- Sits on the shaft of a small stepper and drives a larger gear. One instrument has two such drives, so 6,000 are needed a year.
- Datum: the motor's mounting face. The shaft is 2 mm in diameter, knurled to 2.06 mm from 4 to 14 mm, where it ends. The plate that holds the motor ends at 4 mm.
- Drive A: a gear with 108 teeth, centre 31.5 mm away, face from 8 to 13 mm. Ratio 6:1.
- Drive B: a moulded sector of a 180-tooth gear, centre 49.6 mm away, face from 6 to 9 mm. Ratio 10:1.
- Both gears have module 0.5, a pressure angle of 20° and teeth thinned by 0.04 mm. Drive A needs 0.08 mm of backlash.
- Tooth force: up to 1.5 N, in both directions.
- Dry surroundings. Drive A sits in a lamp house that may reach 90 °C.

Both ratios ask for the same count: 108 / 6 and 180 / 10 are 18 teeth. That is just above the 17 at which a 20° tooth starts to be undercut, so the teeth keep their full root. The pitch diameter is 9 mm.

The pinion is 6 mm long. On drive A it covers the 5 mm gear with 0.5 mm to spare at each end. On drive B it can start 0.5 mm clear of the motor's plate and still cover the whole sector.

The bore is a plain 2 mm. The 2.06 mm knurl bites into it when the pinion is pressed on, so no hub or set screw is needed. At least 2.8 mm of metal remains between bore and tooth root.

Free-cutting brass is turned from bar and hobbed. It yields to the knurl, and 1.5 N is little for it. There is no flange, so the hob runs out freely at both ends. Each tooth is thinned by 0.04 mm, which is this gear's half of the backlash.

CAD program (CadQuery, mm):

```python
"""Pinion. Its end toward the motor is at z = 0: 7.5 mm from the motor's mounting face on drive A, 4.5 mm on drive B."""

import math
import cadquery as cq


def polar(at, r, angle):
    return at[0] + r * math.cos(math.radians(angle)), at[1] + r * math.sin(math.radians(angle))


def tan(angle):
    return math.tan(math.radians(angle))


MODULE = 0.5
PINION_Z = 18
BACKLASH = 0.08
PINION_T = 6
SHAFT_D = 2


def teeth(count, first=0):
    """Involute teeth of 20 degrees; the first one's middle lies at the angle `first`."""
    pitch = MODULE * count / 2
    base, root, tip = pitch * math.cos(math.radians(20)), pitch - 1.25 * MODULE, pitch + MODULE

    def half(r):
        a = math.acos(min(base / r, 1))
        return math.degrees((math.pi * MODULE - BACKLASH) / 4 / pitch + tan(20) - math.radians(20) - math.tan(a) + a)

    flanks = [[polar((0, 0), r, first + 360 * k / count + s * half(r)) for r in (root, pitch, tip)[::-s]] for k in range(count) for s in (-1, 1)]
    outline = cq.Workplane("XY").moveTo(*flanks[0][0]).threePointArc(*flanks[0][1:])
    for start, middle, end in flanks[1:]:
        outline = outline.lineTo(*start).threePointArc(middle, end)
    return outline.close()


result = (
    teeth(PINION_Z)
    .extrude(PINION_T)
    .faces(">Z")
    .workplane(origin=(0, 0, PINION_T))
    .hole(SHAFT_D)
)
```
